The motor in a robot's wrist is plugged in through a window in the wrist housing. This cover closes the window and brings the cables in. Positions are from the window's centre.

- Window: 42 wide, 80 high, in a flat machined pad
- M4 threads in the pad at ±27 across and ±36 up
- From above, a conduit fitting M25 × 1.5; from below, a swivel fitting M20 × 1.5; both on an upright axis 20 mm off the pad
- Two motor leads, 5.5 mm thick, come in from above, with a bend radius of 17 mm or more
- The gripper's air hose, 8 mm thick, and its cable, 4 mm, run through from the upper fitting to the lower
- With the cover loosened, a fitter must be able to pull it back and reach both plugs
- The conduit tugs at it with every move
- 100 a year

A flat lid would hold the leads taut, and nobody could pull it off to reach the plugs. The cover is therefore a hood with room for a loop of each lead. The hollow is 34 mm deep and 34 × 92 mm in plan. A loop at 17 mm radius is 39.5 mm over its outsides, so part of it lies in the window. Side by side, both leads, the hose and the gripper's cable take 23 mm of the 34 mm width.

Side walls and roof are 4 mm. The end walls are 10 mm, because the fittings screw straight into them: at 1.5 mm pitch that gives more than six turns to take the conduit's tugging, with no nuts inside.

The flange is 64 × 112 and 6 mm thick. It stands out 11 mm each side of the 42 mm hood, so that the M4 heads at ±27 clear the wall.

At 100 a year I mill it from 6061 bar. A casting would need a pattern and core, and still the same drilling and tapping. It is painted like its surroundings.

The model, in build123d:

```python
"""Wrist cover. The origin is the window's centre on the pad; +Y is up on the robot, and Z leads away from the pad."""

from types import SimpleNamespace as Sizes
from build123d import *

def grid(xs, ys):
    return [(x, y) for k, x in enumerate(xs) for y in (ys[::-1] if k % 2 else ys)]


def both(v):
    return [-v, v]


CLEAR = {3: 3.4, 4: 4.5, 5: 5.5, 6: 6.6, 8: 9, 10: 11, 12: 13.5, 16: 18, 20: 20.5, 22: 22.5}
COVER, COVER_SCREWS = (64, 112, 6), grid(both(27), both(36))
HOOD = Sizes(width=42, height=38, edge=3, room=(34, 92, 34), corner=7, axis=20, threads=(25, 20))  # holds a loop of each motor lead, so that it comes off far enough to unplug them
HOOD_WALL = (COVER[1] - HOOD.room[1]) / 2
ON, UNDER = (Align.CENTER, Align.CENTER, Align.MIN), (Align.CENTER, Align.CENTER, Align.MAX)
FLIP = Rot(180, 0, 0)


def at(points, z=0, below=False):
    """Places on a face at height z that looks up, or down."""
    return Locations(*[Pos(x, y, z) * (FLIP if below else Pos()) for x, y in points])


def bore(d, depth, lead=0):
    Cylinder(d / 2, depth, align=UNDER, mode=Mode.SUBTRACT)
    if lead:
        Cone(d / 2, d / 2 + lead, lead, align=UNDER, mode=Mode.SUBTRACT)


HOOD_PORTS = [Plane((0, side * COVER[1] / 2, HOOD.axis), (1, 0, 0), (0, side, 0)) for side in (1, -1)]


def hood_room():
    with BuildSketch() as outline:
        RectangleRounded(*HOOD.room[:2], HOOD.corner)
    return outline.sketch


with BuildPart() as part:
    with BuildSketch():
        RectangleRounded(*COVER[:2], 8)
    extrude(amount=COVER[2])
    Box(HOOD.width, COVER[1], HOOD.height, align=ON)
    chamfer(part.edges().group_by(Axis.Z)[-1], HOOD.edge)
    extrude(hood_room(), HOOD.room[2], mode=Mode.SUBTRACT)
    with at(COVER_SCREWS, COVER[2]):
        bore(CLEAR[4], COVER[2])
    for port, d in zip(HOOD_PORTS, HOOD.threads):
        with Locations(port):
            bore(d, HOOD_WALL + HOOD.corner)

result = part.part
```
